This part turns on a welding robot's base and carries its shoulder drive.

Datum: base axis and the base drive's top face; x forward, y left, z up.

- Base drive: 200 mm face, 86 mm pilot 3 mm high, eight M10 threads on 112, dowel 8 on 112.
- A 60 mm cable tube rises on the axis; its 88 mm flange sits at z 16, three M4 on 76.
- Shoulder axis along y, at x 75, z 155. Drive face at y −92: 44 mm pilot, M8 threads, nine on 88 and nine on 62, dowel 8 on 90.
- Shoulder motor on the other side: 130 mm square, pilot 110, four M8 on 145. Its shaft is made to suit.
- Cable bundles of 20 and 23 mm leave towards −y, under the shoulder. Their clip has one M5 screw, from above, at x −41, y −100, z 34.
- The cable mast stands on the wall's motor side, at y −68: two M5 at x −5, z 215 and 228.
- The motor's cover, 3 mm thick, slips over the wall's edge with 1 mm of play and is held by two M5 screws.
- On top: a lifting eye M10, and a 3 mm hole at x 75, y −79 for the shoulder's zero gauge.
- The arm's 30 mm buffer, 100 mm from the shoulder axis, needs stops 3° beyond −90° and +160°. It stands straight above the axis at +35°, and spans y −123 to −101.
- Peak torque: 1,225 N m at the base, 1,200 at the shoulder.
- 800 a year.

Drive and motor face each other across one upright wall, so the part is a foot with a wall on its side. Ductile iron makes that wall stiff, and its weight here loads only the base. It is sand cast, with a loose core round the undercut neck, and milled from four sides. The cover's two screw holes are drilled from two more.

The wall is 22 mm thick, and 26 mm between the milled seats. The drive's screw heads sink inside the motor's 110 mm pilot bore: their counterbores reach 88 + 14 = 102 mm, so they need no extra width.

The neck is 186 mm across and runs up into the wall. A cradle under the motor and a rear rib brace the wall against twist. Eight M10 screws at about 40 kN each hold 8 × 40 × 0.12 × 56 = 2,150 N m by friction, so the dowel only sets the angle.

A 52 × 33 mm hole lets both bundles out side by side. Two cast lugs meet the buffer.

The part in FreeCAD (millimetres):

```python
"""Turret. Here z counts from the base's underside, 295 mm below the brief's datum. J1 is the base's axis, J2 the shoulder's."""

import math
import FreeCAD as App
import Part
from FreeCAD import Vector

X, Y, Z = Vector(1, 0, 0), Vector(0, 1, 0), Vector(0, 0, 1)


def sin(a): return math.sin(math.radians(a))


def cos(a): return math.cos(math.radians(a))


def tan(a): return math.tan(math.radians(a))


def circle(d, count, first=0): return [(d / 2 * cos(first + 360 * k / count), d / 2 * sin(first + 360 * k / count)) for k in range(count)]


def about(centre, spots): return [(centre[0] + a, centre[1] + b) for a, b in spots]


def oblong(a0, a1, b0, b1, r=0): return [(a0, b0, r), (a1, b0, r), (a1, b1, r), (a0, b1, r)]


def centred(spot, wide, high, r): return oblong(spot[0] - wide / 2, spot[0] + wide / 2, spot[1] - high / 2, spot[1] + high / 2, r)


def square(size, r=0): return centred((0, 0), size, size, r)


class Side:
    """A flat face to work on: spots are given along u and v, and n points out of the metal."""

    def __init__(self, origin, u, v, n):
        self.origin, self.u, self.v, self.n = origin, u, v, n

    def at(self, a=0, b=0, up=0): return self.origin + self.u * a + self.v * b + self.n * up
    def place(self, a=0, b=0): return App.Placement(self.at(a, b), App.Rotation(Z, self.n))
    def raised(self, up): return Side(self.at(up=up), self.u, self.v, self.n)
    def flipped(self): return Side(self.origin, self.u, self.v, -self.n)
    def moved(self, frame): return Side(frame.multVec(self.origin), *(frame.Rotation.multVec(w) for w in (self.u, self.v, self.n)))


def side(name, at):
    """The face that looks along "+X" to "-Z" at that coordinate; its spots are (y, z), (x, z) or (x, y)."""
    axis, u, v = {"X": (X, Y, Z), "Y": (Y, X, Z), "Z": (Z, X, Y)}[name[1]]
    return Side(axis * at, u, v, axis if name[0] == "+" else -axis)


class Bolts:
    """Screws of one joint: the tapped face, their spots, and the grip under their heads."""

    def __init__(self, face, spots, d, length, grip):
        self.face, self.spots, self.d, self.length, self.grip = face, spots, d, length, grip


PITCH = {3: 0.5, 4: 0.7, 5: 0.8, 6: 1, 8: 1.25, 10: 1.5, 12: 1.75, 16: 2, 20: 1.5, 32: 1.5}
CLEARANCE = {3: 3.4, 4: 4.5, 5: 5.5, 6: 6.6, 8: 9, 10: 11, 12: 13.5, 16: 18}
COUNTERBORE = {3: 6, 4: 8, 5: 10, 6: 11, 8: 14, 10: 18, 16: 26}
LEAD_IN = 0.5
DRAFT = 1.5
STOCK = 3  # on machined faces of sand castings
J2_OUT = 75
J2_UP = 450
TRAVEL = {"J2": (-90, 160)}
MOTOR_SIZE, MOTOR_PILOT, MOTOR_PILOT_HIGH, MOTOR_FLANGE = 130, 110, 5, 12
MOTOR_HOLES = circle(145, 4, 45)
REDUCER_PILOT, REDUCER_CARRIER = 44, 92
J1_SEAL = (60, 80, 8)
GROOVE_DEEP = 1.6
GROOVE_WIDE = 2.6
J1_PILOT = 86
BRACKET_THICK = 4
OVERRUN = 3  # degrees from the end of J2's and J3's travel to their stops; J1 goes round by a whole turn, and the controller ends its travel
NECK_D, NECK_FOOT, NECK_TOP = 186, 295, 317
WALL_OUT, WALL_IN, J2_MOTOR_FACE = -90, -68, -66
TURRET_OUTLINE = [(168, 540, 86), (-84, 540, 50), (-98, 392, 40), (-40, 318, 40), (138, 318, 32), (168, 398, 90)]
COVER_DRAFT = 2.5
COVER_WALL = 3
COVER_PLAY = 1
LUG_HEAD, LUG_FOOT = [(128, 383, 3), (149, 370, 3), (144, 353, 3), (106, 353, 3), (106, 366, 3)], [(106, 324, 3), (129, 324, 6), (140, 358, 3), (106, 358, 3)]
COVER_SCREW_Y, COVER_SCREW_FACES = -58, (1, 4)
LEDGE_TOP = 329
CABLE_HOLE = oblong(-37, 15, LEDGE_TOP, LEDGE_TOP + 33, 15)
REAR_RIB = [(WALL_IN - 11, oblong(-64, -42, 313, 470, 2)), (-33, oblong(-61, -45, 314, 390, 2))]  # its sections at root and toe
CRADLE = [(61.5, 313, 3), (90, 313, 3), (93, 329, 3), (129, 329, 3), (143, 353, 20), (159, 400, 40), (159, 460, 40), (144, 498, 3), (144, 381, 20), (61.5, 381, 5)]
CRADLE_END = 24
BUFFER, BUFFER_R = (30, 22), 100  # J2's buffer on the arm, midway between the turret's two lugs at the middle of its travel
EYE = (98, -79, 533)
TUBE_FLANGE = 88
TUBE_SEAT = 311
MAST_SIDES = (-16, 6)
MAST_TOP = 494
CLIP_TAB = 2
J2_SPOT = (J2_OUT, J2_UP)
TURRET_BOLTS = Bolts(side("+Z", NECK_FOOT), circle(112, 8, 22.5), 10, 25, 10)
TURRET_DOWELS = Bolts(side("-Z", NECK_FOOT), circle(112, 1), 8, 20, 10)
TUBE_BOLTS = Bolts(side("+Z", TUBE_SEAT), circle(76, 3, 90), 4, 10, 4)
MAST_BOLTS = Bolts(side("+Y", WALL_IN), [(sum(MAST_SIDES) / 2, MAST_TOP + up) for up in (16, 29)], 5, 12, BRACKET_THICK)
J2_CARRIER_BOLTS = Bolts(side("+Y", -REDUCER_CARRIER), about(J2_SPOT, circle(88, 9) + circle(62, 9, 20)), 8, 25, 11)
J2_CARRIER_DOWELS = Bolts(side("-Y", -REDUCER_CARRIER), about(J2_SPOT, circle(90, 1, 20)), 8, 20, 10)
J2_MOTOR_BOLTS = Bolts(side("+Y", J2_MOTOR_FACE), about(J2_SPOT, MOTOR_HOLES), 8, 25, MOTOR_FLANGE)


def cover_bolt(k):
    """A screw square to the k-th flat of the J2 motor cover."""
    a, b = (Vector(x, WALL_IN, z) for x, z, _ in TURRET_OUTLINE[k:k + 2])
    along = (b - a).normalize()
    out = Y.cross(along)
    normal = out * cos(COVER_DRAFT) + Y * sin(COVER_DRAFT)
    origin = (a + b) * 0.5 + (Y - out * tan(COVER_DRAFT)) * (COVER_SCREW_Y - WALL_IN) - normal * COVER_WALL
    return Bolts(Side(origin, along, normal.cross(along), normal), [(0, 0)], 5, 12, COVER_WALL)


COVER_BOLTS = [cover_bolt(k) for k in COVER_SCREW_FACES]
CLIP_BOLTS = Bolts(side("+Z", LEDGE_TOP), [(-41, -100)], 5, 12, CLIP_TAB)


def rounded(corners):
    """For each corner (a, b, radius) of an outline: where its arc begins, its middle and its end."""
    arcs = []
    for before, (a, b, r), after in zip(corners[-1:] + corners[:-1], corners, corners[1:] + corners[:1]):
        here = Vector(a, b, 0)
        back, on = (Vector(*before[:2]) - here).normalize(), (Vector(*after[:2]) - here).normalize()
        half = math.degrees(back.getAngle(on)) / 2
        arcs.append((here + back * (r / tan(half)), here + (back + on).normalize() * (r / sin(half) - r), here + on * (r / tan(half))) if r else (here,) * 3)
    return arcs


def sketch(face, corners):
    """The outline through those corners, lying on that face."""
    arcs = [[face.at(p.x, p.y) for p in arc] for arc in rounded(corners)]
    edges = []
    for (start, middle, end), following in zip(arcs, arcs[1:] + arcs[:1]):
        if (end - start).Length > 1e-6:
            edges.append(Part.Arc(start, middle, end).toShape())
        if (following[0] - end).Length > 1e-6:
            edges.append(Part.LineSegment(end, following[0]).toShape())
    return Part.Wire(edges)


def inset(corners, by):
    """The same outline, that much smaller all round."""
    spots = [Vector(a, b, 0) for a, b, _ in corners]
    hand = math.copysign(1, sum(p.cross(q).z for p, q in zip(spots, spots[1:] + spots[:1])))
    smaller = []
    for before, here, after, (_, _, r) in zip(spots[-1:] + spots[:-1], spots, spots[1:] + spots[:1], corners):
        m, n = (Z.cross(step).normalize() * hand for step in (here - before, after - here))
        moved = here + (m + n) * (by / (1 + m.dot(n)))
        smaller.append((moved.x, moved.y, r and max(r - by * math.copysign(1, m.cross(n).z * hand), 0)))
    return smaller


def pad(face, corners, high, draft=0):
    """An outline raised from a face."""
    outline = sketch(face, corners)
    if draft:
        return Part.makeLoft([outline, sketch(face.raised(high), inset(corners, high * tan(draft)))], True, True)
    return Part.Face(outline).extrude(face.n * high)


def spin(profile):
    """A closed profile of (diameter, z) revolved about z."""
    points = [Vector(d / 2, 0, z) for d, z in profile]
    return Part.Face(Part.makePolygon(points + points[:1])).revolve(Vector(0, 0, 0), Z, 360)


def placed(face, spots, shape):
    return [shape.transformed(face.place(*spot).toMatrix()) for spot in spots]


def boss(face, spots, d, high, draft=0):
    return placed(face, spots, spin([(0, 0), (d, 0), (d - 2 * high * tan(draft), high), (0, high)]))


def pocket(face, corners, deep):
    return [pad(face.flipped(), corners, deep)]


def bore(face, spot, d, deep, fit=False):
    """A flat-bottomed bore. A fit is H7 and has a lead-in."""
    mouth = [(d + 2 * LEAD_IN, 0), (d, -LEAD_IN)] if fit else [(d, 0)]
    return placed(face, [spot], spin([(0, 0), *mouth, (d, -deep), (0, -deep)]))


def drilled(face, spots, d, deep, tap=None, thread=0, flat=False):
    """Holes of full diameter to that depth; threads are drawn at their major diameter."""
    mouth = [(tap, 0), (tap, -thread), (d, -thread)] if tap else [(d, 0)]
    tip = 0 if flat else d / 2 * tan(20)
    return placed(face, spots, spin([(0, 0), *mouth, (d, -deep), (0, -deep - tip)]))


def gland(face, d):
    """A counterbore in which the next face squeezes an O-ring by a fifth."""
    return bore(face, (0, 0), d + 2 * GROOVE_WIDE, GROOVE_DEEP)


def thread_depth(bolts):
    return math.ceil(bolts.length - bolts.grip + 1.5 * PITCH[bolts.d])


def tapped(bolts):
    """The blind tapped holes of a screw joint."""
    thread = thread_depth(bolts)
    return drilled(bolts.face, bolts.spots, round(bolts.d - PITCH[bolts.d], 1), thread + math.ceil(2.5 * PITCH[bolts.d]), tap=bolts.d, thread=thread)


def cleared(bolts, sunk):
    """The clearance holes of a screw joint, counterbored so deep."""
    top = bolts.face.raised(bolts.grip)
    return (drilled(top.raised(sunk), bolts.spots, COUNTERBORE[bolts.d], sunk, flat=True)
            + drilled(bolts.face.flipped(), bolts.spots, CLEARANCE[bolts.d], bolts.grip, flat=True))


def dowelled(dowels):
    """Reamed holes, tight in the piece that keeps the dowels."""
    return drilled(dowels.face, dowels.spots, dowels.d - 0.02, dowels.grip + 2)


def zero_hole(face, spot):
    """Each axis has one on both sides of its joint. They lie in line at its zero, where a two-pin gauge enters them"""
    return drilled(face.raised(2), [spot], 3, 5)


CENTRE = (0, 0)

parting, half = side("+Y", (WALL_IN + WALL_OUT) / 2), (WALL_IN - WALL_OUT) / 2
motor_face, carrier_face, floor = side("+Y", J2_MOTOR_FACE), side("-Y", -REDUCER_CARRIER), side("+Z", NECK_TOP)

# the neck rises into the wall, and a haunch blends the two
neck_r = NECK_D / 2
neck = Part.makeCylinder(neck_r, 60, Vector(0, 0, NECK_FOOT))
neck = neck.common(pad(side("+X", -neck_r - 1), [(-neck_r - 3, NECK_FOOT - 5, 0), (neck_r + 3, NECK_FOOT - 5, 0), (neck_r + 3, NECK_TOP, 0), (-45, NECK_TOP, 0),
                                                 (WALL_IN, LEDGE_TOP, 0), (WALL_OUT, LEDGE_TOP, 0), (WALL_OUT, NECK_TOP + 4, 0),
                                                 (-neck_r - 3, NECK_TOP - 4, 0)], NECK_D + 2))

cradle = pad(parting, CRADLE, CRADLE_END - parting.origin.y, 1)
slope = Side(Vector(0, CRADLE_END, 390), X, Vector(0, -sin(40), cos(40)), Vector(0, cos(40), sin(40)))
cradle = cradle.cut(pad(slope, square(1000), 500))

outline = inset(TURRET_OUTLINE, COVER_WALL + COVER_PLAY - half * tan(COVER_DRAFT))  # the cover slides over the wall
turret = pad(parting.flipped(), outline, half, COVER_DRAFT)
rim = [e for e in turret.Edges if all(abs(v.Y - WALL_OUT) < 0.01 for v in e.Vertexes)]
turret = turret.makeFillet(1.5, rim)

solids = [pad(parting, outline, half, COVER_DRAFT)]
for corners in (centred(J2_SPOT, MOTOR_SIZE + 6, MOTOR_SIZE + 6, 20), oblong(64, 148, 375, 490, 4)):  # motor pad
    solids.append(pad(parting, corners, half + 2 + STOCK, 5))
solids += boss(parting.flipped(), [J2_SPOT], 126, half + 2 + STOCK, 5)  # reducer pad
solids += [neck, cradle]
solids.append(Part.makeLoft([sketch(side("+Y", y), corners) for y, corners in REAR_RIB], True, True))
for corners, high in ((LUG_HEAD, 27), (LUG_FOOT, 25)):  # the block that backs the front stop lug
    solids.append(pad(parting.flipped(), corners, half + high, DRAFT))
for way in (1, -1):  # J2's buffer meets these lugs
    reach = App.Placement(Vector(J2_OUT, 0, J2_UP), App.Rotation(Y, way * ((TRAVEL["J2"][1] - TRAVEL["J2"][0]) / 2 + OVERRUN)))
    solids.append(pad(parting.flipped().moved(reach), oblong(*sorted(way * (BUFFER[0] / 2 + x) for x in (-0.7, 25)), BUFFER_R - 15, BUFFER_R + 7, 3), half + 24, DRAFT))
solids.append(pad(parting.flipped(), oblong(-49, 14, 308, LEDGE_TOP + 2, 4), half + 19, DRAFT))  # ledge for the clip
for bolts in COVER_BOLTS:  # lugs for the cover
    lug = bolts.face
    up = math.copysign(1, lug.v.y)
    sections = []
    for v, w, deep in ((parting.origin.y - COVER_SCREW_Y, 11, 20), (8, 10, 17)):
        sections.append(Part.makePolygon([lug.at(-w, v * up), lug.at(w, v * up), lug.at(w, v * up, -deep), lug.at(-w, v * up, -deep), lug.at(-w, v * up)]))
    solids.append(Part.makeLoft(sections, True, True))
for solid in solids:
    turret = turret.fuse(solid).removeSplitter()

cuts = bore(side("-Z", NECK_FOOT), CENTRE, J1_PILOT, 4, fit=True)
cuts += bore(side("-Z", NECK_FOOT), CENTRE, J1_SEAL[0] + 0.15, NECK_TOP - NECK_FOOT + 1)
cuts += bore(floor, CENTRE, TUBE_FLANGE, NECK_TOP - TUBE_SEAT)
cuts += gland(TUBE_BOLTS.face, J1_SEAL[0])
cuts += pocket(motor_face.raised(STOCK + 1), centred((J2_OUT - 10, J2_UP + 10), MOTOR_SIZE + 24, MOTOR_SIZE + 24, 17), STOCK + 1)
cuts += bore(motor_face, J2_SPOT, MOTOR_PILOT, MOTOR_PILOT_HIGH + 1, fit=True)
cuts += bore(carrier_face.raised(STOCK + 1), J2_SPOT, 128, STOCK + 1)
cuts += bore(carrier_face, J2_SPOT, REDUCER_PILOT, 21, fit=True)
cuts += pocket(side("-Y", WALL_OUT), CABLE_HOLE, 2 * half + 1)
cuts += pocket(side("-Y", WALL_OUT - 20), oblong(-61, 26, LEDGE_TOP, LEDGE_TOP + 24, 11), 20)
cuts += cleared(TURRET_BOLTS, sunk=LEDGE_TOP - NECK_FOOT - TURRET_BOLTS.grip)
cuts += cleared(J2_CARRIER_BOLTS, sunk=9)
for bolts in (J2_MOTOR_BOLTS, TUBE_BOLTS, MAST_BOLTS, CLIP_BOLTS, *COVER_BOLTS):
    cuts += tapped(bolts)
cuts += dowelled(TURRET_DOWELS)
cuts += dowelled(J2_CARRIER_DOWELS)
cuts += zero_hole(side("+Z", EYE[2] + 3), (J2_OUT, parting.origin.y))
cuts += drilled(side("+Z", EYE[2] + 4), [EYE[:2]], 21, 4, flat=True)
cuts += drilled(side("+Z", EYE[2]), [EYE[:2]], 8.5, 25, tap=10, thread=21)
for tool in cuts:
    turret = turret.cut(tool)

result = turret.removeSplitter()
Part.show(result)
```
